The rear cover of a motor's tachogenerator closes a steel ring of 58 mm bore and 66 mm outside, and holds two brushes and two leads. Measure back from the ring's joint, and clockwise from the top as seen from behind. Brush holders of 10.35 mm diameter stand at 0 and 180 degrees, 10 mm back, each seated on a 27.5 mm radius inside and on a floor 19.5 mm back. A 15 mm collar spins up to 18.5 mm back, and a 7.5 mm shaft end runs out through the middle. Two 2.85 mm screws pass at radius 25.5, at 60 and 250 degrees. Strain reliefs at radius 20.5, at 148 and 212 degrees, need 11.1 mm holes with flats 10 mm apart in a 2 mm panel, and 14.5 mm of room for their heads outside. An encoder may later use two M3 screws at radius 23, at 90 and 270 degrees. IP40; 1,000 a year.

I turn the cap from aluminium 6061-T6 bar and mill the ports and holes. A thousand a year doesn't ask for a casting tool, and the bore, spigot and ports would need cutting anyway.

A 57.94 mm spigot, 2 mm high, centres it in the ring. The bore is 55 mm and the floor 4 mm thick, which makes the cap 23.5 mm long behind the joint, 25.5 mm with its spigot, and keeps the spinning collar 1 mm off the floor. Four millimetres also gives the encoder's M3 screws enough thread. The strain reliefs want only 2 mm, so round recesses thin the floor from outside at those two places.

The brush ports are 10.5 mm, with a small countersink outside. The shaft's hole is 8.5 mm, which leaves a gap of 0.5 mm all round, less than the 1 mm wire of the IP40 test. The screw holes keep their uneven angles, so the cap fits one way only and the signal's sign can't be reversed. Outside, the cap steps from 66 to 63.5 mm and ends in a 1.5 mm chamfer.

The model, in build123d:

```python
"""Tacho cap.

z = 0 is the ring's joint and z runs toward the ring, so back is -z. The top is +x, and angles run from there toward +y.
Constants that end in _Z are stations along the shaft from the motor's mounting face, negative toward the rear.
"""

import math
from types import SimpleNamespace
from build123d import *

LEAD_IN = 0.5  # chamfer of bores, spigots and shaft ends
EDGE = 0.3  # broken edges
SPIGOT_PLAY = 0.06  # off the spigot's diameter
FLANGE_T = 11.5
HOUSING_L = 55.5
HOUSING_Z = -FLANGE_T
BELL_Z = HOUSING_Z - HOUSING_L
BELL_L = 48.5
RING_Z = BELL_Z - BELL_L
TACHO_D, RING_L = 66, 27
RING_BORE, BOSS_H = 58, 2
CAP_Z = RING_Z - RING_L
CAP_L, CAP_STEP, CAP_STEP_D, CAP_CHAMFER = 23.5, 16, 63.5, 1.5
CAP_BORE, CAP_WALL, CAP_HOLE = 55, 4, 8.5
TACHO_BRUSH_Z, TACHO_BRUSH_ANGLES = -152.5, (0, 180)
TACHO_SCREW_R, TACHO_SCREW_ANGLES = 25.5, (60, 250)  # unevenly spaced, so that the cap, and with it the signal's sign, goes on one way only
TACHO_SCREW = SimpleNamespace(d=2.85, pitch=0.635, length=50.8, drill=2.25, hole=3.3, head=(5.6, 2))  # 4-40 UNC x 2 inch, a stock length of pan head screws
RELIEF = SimpleNamespace(hole=11.1, flats=10, panel=2, neck=2.5, head=14.1, head_t=6, length=15, recess=14.5)  # strain relief bushing, 100 N
EXIT_R, TACHO_EXIT, POWER_EXIT = 20.5, 148, 212  # to each side of the lower tacho brush
ENCODER_SCREW_D, ENCODER_R, ENCODER_ANGLES = 3, 23, (90, 270)  # M3 on the 46 mm (1.812 inch) circle of kit encoders, blanked until one is fitted
TACHO_CORE = SimpleNamespace(z=-130, d=40, bore=10.5, sheets=24, slots=19, span=9, skew=1, tooth=1.8, root=9.5, top=18.6, taper=0.6, mouth=1.2, split=15, liner=0.08, play=0.15, lining=0.26,
                             roof=0.3, straight=1.9, overhang=6.5, nose=1.2, head=(7.2, 12.8, 18.3), hub=7, stop=None)
TACHO_COMMUTATOR = SimpleNamespace(z=-149.75, d=20, length=11.5, bars=TACHO_CORE.slots, slit=0.5, undercut=0.5, hub_d=17.6, root=7.7, neck=0.7, foot=1.2, bore=11, bush=None,
                                   end=1, nose=15, riser=23, riser_l=2, floor=10.7, wire=0.3)
TACHO_BRUSH = SimpleNamespace(a=4, b=4, c=11, length=18.6, wire=0.2, turns=10, free=22, lead=0.6, track=TACHO_COMMUTATOR.d / 2, inner=11.5, covered=15, outer=32,
                              box=8, pilot=4.2, pitch=0.5, holder=10.5, cap=3.5, nose=0.9, slot=(5.5, 1, 1.2))
UP = (Align.CENTER, Align.CENTER, Align.MIN)


def polar(r, angle, z=0):
    return (r * math.cos(math.radians(angle)), r * math.sin(math.radians(angle)), z)


def outline(*corners):
    """A half section to revolve about z, from its (diameter, z) corners."""
    return Face(Wire.make_polygon([(d / 2, 0, z) for d, z in corners]))


def rims(part, *circles):
    """The circular edges about z at these (diameter, z)."""
    return [e for e in part.edges().filter_by(GeomType.CIRCLE) if any(abs(2 * e.radius - d) < 1e-3 and abs(e.arc_center.Z - z) < 1e-3 for d, z in circles)]


def outward(z, angle, r):
    """A place on the radius at that angle: its z points away from the shaft, its y along the shaft."""
    return Location(Plane(origin=polar(r, angle, z), x_dir=polar(1, angle + 90), z_dir=polar(1, angle)))


def flatted(d, flats):
    """A circle with two flats that face along y."""
    with BuildSketch() as section:
        Circle(d / 2)
        Rectangle(d, flats, mode=Mode.INTERSECT)
    return section.sketch


spigot, floor = RING_BORE - SPIGOT_PLAY, CAP_WALL - CAP_L
with BuildPart() as cap:
    revolve(outline((CAP_BORE, BOSS_H), (spigot, BOSS_H), (spigot, 0), (TACHO_D, 0), (TACHO_D, -CAP_STEP), (CAP_STEP_D, -CAP_STEP), (CAP_STEP_D, -CAP_L),
                    (CAP_HOLE, -CAP_L), (CAP_HOLE, floor), (CAP_BORE, floor)), Axis.Z)
    chamfer(rims(cap, (CAP_STEP_D, -CAP_L)), CAP_CHAMFER)
    chamfer(rims(cap, (spigot, BOSS_H)), LEAD_IN)
    chamfer(rims(cap, (TACHO_D, 0), (TACHO_D, -CAP_STEP)), EDGE)
    with Locations([outward(TACHO_BRUSH_Z - CAP_Z, a, TACHO_D / 2) for a in TACHO_BRUSH_ANGLES]):
        CounterSinkHole(TACHO_BRUSH.holder / 2, TACHO_BRUSH.holder / 2 + LEAD_IN, TACHO_D / 4, 90)
    with Locations([Location(polar(TACHO_SCREW_R, a, -CAP_L), (180, 0, 0)) for a in TACHO_SCREW_ANGLES]):
        Hole(TACHO_SCREW.hole / 2, CAP_WALL)
    with Locations([Location(polar(ENCODER_R, a, -CAP_L), (180, 0, 0)) for a in ENCODER_ANGLES]):
        Hole(ENCODER_SCREW_D / 2, CAP_WALL)
    with BuildSketch(Plane.XY.offset(-CAP_L)):
        with Locations([Location(polar(EXIT_R, a), (0, 0, a)) for a in (TACHO_EXIT, POWER_EXIT)]):
            add(flatted(RELIEF.hole, RELIEF.flats), rotation=90)
    extrude(amount=CAP_WALL, mode=Mode.SUBTRACT)
    with Locations([polar(EXIT_R, a, -CAP_L) for a in (TACHO_EXIT, POWER_EXIT)]):
        Cylinder(RELIEF.recess / 2, CAP_WALL - RELIEF.panel, align=UP, mode=Mode.SUBTRACT)  # thins the wall for the bushings

result = cap.part
```
